Fitters want to see the fuse without opening its cover, so the cover has an opening that needs a pane. Depths are from the cover's front face. The face has a recess 21.2 mm wide, 27.2 mm high and 0.6 mm deep; at the middle of its right edge it is 0.5 mm wider over a height of 4 mm. Behind the recess the opening measures 18.9 x 24.8 mm, growing to 19 x 24.9 mm at 6 mm depth. There its top and bottom walls end in ledges 16 mm wide. The fuse starts at 14.6 mm, is live at 690 V and gives off up to 7.5 W. The pane goes in from the front by hand, without tools, and has to stay in as the cover swings. Plan for 90,000 a year.

The pane must be clear, resist flame and bend at its snaps, which points to polycarbonate V0, moulded in a polished cavity. The gate sits on the right edge, where the recess has room for its stub and the view stays clean.

The pane is 21 x 27 mm and 1.1 mm thick, with 0.1 mm of play around it, and stands 0.5 mm proud of the cover. Two low bars cross its lower part.

A hook 12 mm wide at the top and another at the bottom pass through the opening. Their barbs sit 0.25 mm beyond the ledges, so they spring out fully, and overlap them by 0.45 mm. On the way in each hook bends about 0.5 mm: 1.5 x 1.05 x 0.5 / 5.65² = 2.5% strain. Polycarbonate takes that at assembly. Sloped tips start the bending, and they end 6.8 mm short of the fuse.

The model, in build123d:

```python
"""Window."""

from build123d import *

DRAFT = 0.6
PANE_W = 21
PANE_H = 27
LEDGE_D, SNAP_ROOM = 6, 0.25  # depth of a cover's ledges, and how far the window's barbs reach past them
SIDES = (1, -1)


def rect(x0, x1, y0, y1):
    return [(x0, y0), (x1, y0), (x1, y1), (x0, y1)]


def outline(corners):
    """A face from corners (x, y) or (x, y, radius)."""
    with BuildSketch() as sketch:
        Polygon([c[:2] for c in corners], align=None)
        for x, y, radius in (c for c in corners if len(c) == 3):
            fillet(sketch.vertices().sort_by_distance((x, y, 0))[0], radius)
    return sketch.face()


def pad(shape, z0, z1, mode=Mode.ADD, taper=DRAFT):
    """A pad or pocket from z0 that narrows toward z1 by its draft."""
    face = outline(shape) if isinstance(shape, list) else shape
    solid = Solid.extrude(Pos(Z=z0) * face, (0, 0, z1 - z0))
    walls = [f for f in solid.faces() if abs(f.normal_at().Z) < 0.5]
    add(solid.draft(walls, Plane((0, 0, z0), z_dir=(0, 0, z1 - z0)), taper) if taper else solid, mode=mode)


def across(corners, x0, x1, mode=Mode.ADD):
    """A profile in (y, z), extruded from x0 to x1."""
    add(Solid.extrude(Plane.YZ.offset(x0) * outline(corners), (x1 - x0, 0, 0)), mode=mode)


barb = -LEDGE_D - SNAP_ROOM
with BuildPart() as window:
    pad(rect(-PANE_W / 2, PANE_W / 2, -PANE_H / 2, PANE_H / 2), -0.6, 0.5)
    for y in (-10, -12):
        pad(rect(-9, 7, y - 0.5, y + 0.5), 0.5, 1, taper=20)
    hook = [(12.3, -0.6), (12.3, barb), (12.9, barb), (12.9, barb - 0.25), (12, barb - 1.55), (11.35, barb - 1.55), (11.25, -0.6)]
    for s in SIDES:
        across([(s * y, z) for y, z in hook], -6, 6)

result = window.part
```
